This is the dry housing round the electric motor of an underwater thruster. Positions are measured from its rear face.

- Outside diameter 195 mm; 472 mm between the end faces, on which a motor mount (rear) and a lid (front) seat.
- Both have plugs of 169.9 mm with a 3.53 mm O-ring in a groove of 164.4 mm root diameter. The rings lie 30 to 35 mm inside the rear face and 9 to 14 mm inside the front. Over the first 19 mm from the rear face the mount's plug is thicker, 171.5 mm.
- The lid takes four M5 screws on a 181 mm circle.
- The mount is held by six radial M6 countersunk screws at 14 mm. Its O-ring must pass their holes unharmed. A 32 mm strap lies over them.
- The motor's 164 mm flange must pass through.
- Two lugs, each 70 mm long, are welded outside at 83 and 368 mm.
- Sea pressure 1.0 MPa. 50 a year.

Pressure hardly matters here: 1.0 × 97.5 / 13.5 = 7 MPa. The lid's screws set the wall. An M5 thread on the 181 mm circle leaves 3 mm of metal towards the bore and 4.5 mm outside. I therefore take drawn 6061 tube of 195 × 168 mm, which also lets the motor's flange through with 2 mm to spare all round.

Only the ends are machined, and only after the lugs are on, so that the welds can't pull the sealing bores out of round. Both are bored to 170 mm, 26 mm deep in front and 44 mm at the rear.

The first 21 mm of the rear bore is opened further, to 171.6 mm. The O-ring measures about 171.5 mm before it is squeezed, so it slides past the six screw holes untouched and is compressed only beyond them. The countersinks put the heads half a millimetre under the surface, clear of the strap.

The model, in FreeCAD:

```python
"""Pod tube. z runs forward along its axis; the rear face lies at z = -98, the front face at z = 374."""

import math
import FreeCAD as App
import Part
from FreeCAD import Vector


def sin(angle):
    return math.sin(math.radians(angle))


def cos(angle):
    return math.cos(math.radians(angle))


def tan(angle):
    return math.tan(math.radians(angle))


def polar(r, angle):
    return r * cos(angle), r * sin(angle)


def radial(angle, z, r):
    """A place on a round piece's side: z points outward."""
    return App.Placement(Vector(*polar(r, angle), z), App.Rotation(Vector(0, 0, 1), Vector(*polar(1, angle), 0)))


def around(count, z, r, start=0):
    return [radial(start + 360 * k / count, z, r) for k in range(count)]


def bolt_circle(count, r, z, start=0):
    return [App.Placement(Vector(*polar(r, start + 360 * k / count), z), App.Rotation()) for k in range(count)]


PITCH = {3: 0.5, 4: 0.7, 5: 0.8, 6: 1, 8: 1.25, 10: 1.5, 12: 1.75}  # ISO 261 coarse
CLEAR = {3: 3.4, 4: 4.5, 5: 5.5, 6: 6.6, 8: 9, 10: 11, 12: 13.5}  # ISO 273 medium
POD_R = 97.5
POD_SEAM = 374
POD_JOINT = -98
POD_IN = 84
POD_BORE_R = 85
POD_FRONT_BORE = 26
POD_REAR_BORE = 44
POD_STEP, POD_STEP_END = 0.8, -78  # the O-ring passes the screws' holes unsqueezed
LID_SCREW_R = 90.5
STRAP_X = -84
LID_THREADS = bolt_circle(4, LID_SCREW_R, POD_SEAM, 45)
TUBE_SCREWS = around(6, STRAP_X, POD_R - 0.5)


def turned(points):
    """A round piece from its half section (r, z)."""
    corners = [Vector(r, 0, z) for r, z in points]
    face = Part.Face(Part.makePolygon(corners + corners[:1]))
    solid = face.revolve(Vector(0, 0, 0), Vector(0, 0, 1), 360)
    if solid.Volume < 0:
        solid.reverse()
    return solid


def tapped(d, depth=None):
    """A blind tapped hole, two diameters deep as a rule, with its drill two pitches deeper."""
    depth = depth or 2 * d
    drill_r = round(d - PITCH[d], 1) / 2
    drill_depth = depth + 2 * PITCH[d]
    return turned([(0, 1), (d / 2, 1), (d / 2, -depth), (drill_r, -depth),
                   (drill_r, -drill_depth), (0, -drill_depth - drill_r / tan(59))])


def sunk(d, depth, above=2):
    """The seat of an ISO 10642 screw whose head lies at z = 0."""
    head, r = 1.12 * d, CLEAR[d] / 2
    return turned([(0, above), (head + above, above), (r, r - head), (r, -depth), (0, -depth)])


def make_pod_tube():
    front, rear, mouth = POD_SEAM - POD_FRONT_BORE, POD_JOINT + POD_REAR_BORE, POD_BORE_R + POD_STEP
    tube = turned([
        (mouth + 0.8, POD_JOINT),
        (POD_R - 0.5, POD_JOINT),
        (POD_R, POD_JOINT + 0.5),
        (POD_R, POD_SEAM - 0.5),
        (POD_R - 0.5, POD_SEAM),
        (POD_BORE_R + 0.8, POD_SEAM),
        (POD_BORE_R, POD_SEAM - 2.2),
        (POD_BORE_R, front),
        (POD_IN, front - 1),
        (POD_IN, rear + 1),
        (POD_BORE_R, rear),
        (POD_BORE_R, POD_STEP_END + 3.2),
        (mouth, POD_STEP_END + 1),
        (mouth, POD_JOINT + 2.2),
    ])
    thread, seat = tapped(5), sunk(6, 15)
    holes = [thread.transformed(place.toMatrix()) for place in LID_THREADS]
    holes += [seat.transformed(place.toMatrix()) for place in TUBE_SCREWS]
    return tube.cut(holes)


result = make_pod_tube()
Part.show(result)
```
